- Clamps a small inspection camera at a chosen height, by hand and without tools.
- The camera weighs 125 g and slides in a groove in an aluminium bracket. Behind the groove the bracket is 6 thick, with an upright slot 4.5 wide. Datum: the bracket's outer face round that slot.
- The camera's wall, on the groove's floor, has an M4 thread 6 deep.
- A sheet cover 1.5 thick lies on the bracket's outer face. Its slot is 12 wide, and the clamp must not press on the cover.
- Fingers need about 10 between the cover and whatever they grip.
- Finger torque is about 0.3 N m. The whole assembly moves with a machine axis at up to 40 mm/s.
- One per machine, 40 machines a year.

One turned piece serves as screw, hub and grip, so nothing can work loose between them. Stainless 303 cuts and knurls well and stays bright in the hand.

The stud is M4 and 10 long. After the bracket's 6 mm, 4 mm engage the camera, one diameter, and 2 mm of its thread stay free so that it can't bottom. The first 2 mm under the hub are relieved to 3 across, so the hub seats flat.

The hub is 10 across. It bears 2.75 on each side of the bracket's slot and passes the cover's slot with 1 to spare all round. At 12 long it sets the rim 10.5 clear of the cover.

The rim is 21 across and 9 thick, knurled, with 0.8 chamfers. With a hub this wide, 0.3 N m gives roughly 300 N of clamping. At a friction of 0.15 that holds 45 N, against a camera weight of 1.2 N.

The part in OpenSCAD (millimetres):

```openscad
// Camera knob. Its hub bears on z = 0; its rim is knurled.

$fn = 96;

knob_d = 21;
knob_h = 9;
hub_d = 10;
hub = 12;
knob_stud = 10;

stud_d = 4;
neck_d = 3;
neck = 2;
knob_chamfer = 0.8;
stud_chamfer = 0.5;

module knob() {
    rotate_extrude()
        polygon([
            // stud
            [0, -knob_stud],
            [stud_d / 2 - stud_chamfer, -knob_stud],
            [stud_d / 2, -knob_stud + stud_chamfer],
            [stud_d / 2, -neck],
            // neck
            [neck_d / 2, -neck],
            [neck_d / 2, 0],
            // hub
            [hub_d / 2, 0],
            [hub_d / 2, hub],
            // rim
            [knob_d / 2 - knob_chamfer, hub],
            [knob_d / 2, hub + knob_chamfer],
            [knob_d / 2, hub + knob_h - knob_chamfer],
            [knob_d / 2 - knob_chamfer, hub + knob_h],
            [0, hub + knob_h]
        ]);
}

knob();
```
